Cables cross from a robot's forearm to its tilting wrist in a free loop. This part holds the clamp at the wrist's end of the loop.

Datum: the upper of two M8 threads in a milled upright pad on the wrist.

- The second thread is 24 mm below the first.
- The pad ends 20 mm to the left of the threads and 43 mm above the datum. To the right it is free for 45 mm.
- The clamp's seat faces up, square to the pad, 46 mm above the datum. Its M8 x 16 screw enters 54 mm out from the pad and 2 mm to the right.
- The clamp's foot is 8 mm thick and 24 mm wide, and reaches 24 mm from the screw, to the left and 25° toward the pad. There it holds the cable, whose middle is 14 mm above the seat and 44 mm out from the pad. No nut comes with the screw.
- Load: 200 N in any direction, at every tilt of the wrist.
- 400 a year.
- Dust and water.

A folded angle brings the clamp's seat square to the pad: an 84 mm foot, 56 mm wide, and a leg 72 mm high. It is laser-cut from S235, folded, tapped, tumbled and powder-coated.

The sheet is 8 mm thick because the clamp's screw needs a thread without a nut. An M8 x 16 passes the 8 mm foot of the clamp and finds one full diameter in the leg. Strength follows from that. The foot bends most at its upper screw: the cable is 60 mm above this and 44 mm out, so the worst pull has a lever of 74 mm. 200 N at 74 mm is 14.8 Nm, and over the 47 x 8 mm that the hole leaves it makes 30 MPa, an eighth of S235's yield strength.

The foot is wider than the pad allows on the left, so it overhangs there. Its two 9 mm holes stand 10 mm right of the bracket's middle, to land on the pad's threads. The nearer hole is 46 mm from the leg's outer face, well clear of the bend, which ends 18 mm in.

The part in build123d (millimetres):

```python
"""Wrist bracket. The pad's face is z = 0; z points out from it, x down and y to the right. The datum, the upper thread, is at (46, 10, 0)."""

import functools
import math
from collections import namedtuple
from build123d import *

AHEAD = Rot(0, 90, 0)
BACK = Rot(0, -90, 0)
THREAD_PITCH = {3: 0.5, 4: 0.7, 5: 0.8, 6: 1, 8: 1.25, 10: 1.5, 12: 1.75, 14: 1.5, 16: 2, 18: 1.5, 20: 2.5, 22: 1.5, 24: 3, 25: 1.5}  # M14, M18, M22 and M25 are the fine threads of ports and plugs
TAP_DRILL = {3: 2.5, 4: 3.3, 5: 4.2, 6: 5, 8: 6.8, 10: 8.5, 12: 10.2, 14: 12.5, 16: 14, 18: 16.5, 20: 17.5, 22: 20.5, 24: 21, 25: 23.5}
CLEARANCE = {3: 3.4, 4: 4.5, 5: 5.5, 6: 6.6, 8: 9, 10: 11, 12: 13.5, 16: 17.5, 20: 22, 24: 25}
LEAD_IN = 1
Drilling = namedtuple("Drilling", "at d depth tap tap_depth", defaults=(0, 0))  # runs down the z of its place
PAD_CORNER = 11


def z(height):
    return Pos(0, 0, height)


def turn(angle):
    return Rot(0, 0, angle)


def tapped(places, d, depth, under=0):
    return [Drilling(p * z(-under), TAP_DRILL[d], depth + 3 * THREAD_PITCH[d], d, depth) for p in places]


def plain(places, d, depth, over=0):
    return [Drilling(p * z(over), d, depth + over) for p in places]


BRACKET_SHEET, BRACKET_BEND = 8, 10
Angle = namedtuple("Angle", "foot width holes leg clamp")  # the foot lies along +x; the leg rises at x = 0, its corners given as (y, z)
WRIST_ANGLE = Angle(84, 56, [(46, 10), (70, 10)], [(28, 72, 8), (-28, 72, 8)], (12, 54, 115))


def clamp_hole(place):
    return tapped([place], 8, BRACKET_SHEET + 3)


def foot_screws(angle):
    return [Pos(*hole, BRACKET_SHEET) for hole in angle.holes]


def leg_seat(angle, inside=True):
    y, height, swing = angle.clamp
    return Pos(BRACKET_SHEET * inside, y, height) * Rot(swing, 0, 0) * (AHEAD * turn(90) if inside else BACK * turn(-90))


def outline(corners):
    """A sketch through (x, y) corners; a third number rounds that corner."""
    turning = sum(a[0] * b[1] - b[0] * a[1] for a, b in zip(corners, [*corners[1:], corners[0]]))
    with BuildSketch() as sketch:
        Polygon(*[corner[:2] for corner in corners[::1 if turning > 0 else -1]], align=None)
        for x, y, *radius in corners:
            if radius:
                fillet(sketch.vertices().sort_by_distance((x, y, 0))[0], radius[0])
    return sketch.sketch


def spun(corners):
    """A solid of revolution about z through (radius, z) corners."""
    with BuildPart() as solid:
        revolve(Plane.XZ * outline(corners), Axis.Z)
    return solid.part


def prism(sketch, start, end, taper=0):
    with BuildPart() as solid:
        extrude(z(start) * sketch, end - start, taper=taper)
    return solid.part


def slab(length, width, height, corner=PAD_CORNER):
    return prism(outline([(x * length / 2, y * width / 2, corner) for x, y in ((-1, -1), (1, -1), (1, 1), (-1, 1))]), 0, height)


def machine(seats=(), pads=(), holes=(), flats=()):
    """Cuts seats, pads, holes and flats out of the part that is being built."""
    cuts = [flat.at * Pos(10, 0) * slab(20, flat.span + 20, 150, 9.9) for flat in flats]
    for seat in seats:
        r, inner, slope = seat.d / 2, seat.island / 2, math.tan(math.radians(seat.lead))
        mouth = [(r, seat.height - LEAD_IN / slope), (r + LEAD_IN + 0.5 * slope, seat.height + 0.5), (inner, seat.height + 0.5)] if seat.fit else [(r, seat.height), (inner, seat.height)]
        cuts.append(seat.at * spun([(inner, 0), (r, 0), *mouth]))
    cuts += [pad.at * slab(*pad[1:]) for pad in pads]
    for cut in cuts:
        add(cut, mode=Mode.SUBTRACT, clean=False)
    if holes:
        add([hole.at * drilled(*hole[1:]) for hole in holes], mode=Mode.SUBTRACT)


@functools.cache
def drilled(d, depth, tap, tap_depth):
    mouth = [(tap / 2, 1), (tap / 2, -tap_depth), (d / 2, -tap_depth)] if tap else [(d / 2, 1)]
    return spun([(0, 1), *mouth, (d / 2, -depth), (0, -depth)])


def quarter_bend(thickness, radius, width):
    """A bend along y between a floor on z = 0 that runs toward +x and a wall on x = 0."""
    outer = thickness + radius
    with BuildPart() as bend:
        with BuildSketch(Plane.XZ):
            with Locations((outer, outer)):
                Circle(outer)
                Circle(radius, mode=Mode.SUBTRACT)
            Rectangle(outer, outer, align=Align.MIN, mode=Mode.INTERSECT)
        extrude(amount=width / 2, both=True)
    return bend.part


angle = WRIST_ANGLE
m = 8
leg_holes = ()

edge = BRACKET_SHEET + BRACKET_BEND
with BuildPart() as bracket:
    extrude(outline([(edge, -angle.width / 2), (angle.foot, -angle.width / 2, 8), (angle.foot, angle.width / 2, 8), (edge, angle.width / 2)]), BRACKET_SHEET)
    add(quarter_bend(BRACKET_SHEET, BRACKET_BEND, angle.width))
    extrude(Plane.YZ * outline([(angle.width / 2, edge), *angle.leg, (-angle.width / 2, edge)]), BRACKET_SHEET)
    machine(holes=[*plain(foot_screws(angle), CLEARANCE[m], BRACKET_SHEET + 1), *(Drilling(Pos(0, y, height) * BACK, d, BRACKET_SHEET + 1) for y, height, d in leg_holes)])
    if angle.clamp:
        machine(holes=clamp_hole(leg_seat(angle, False)))

result = bracket.part
```
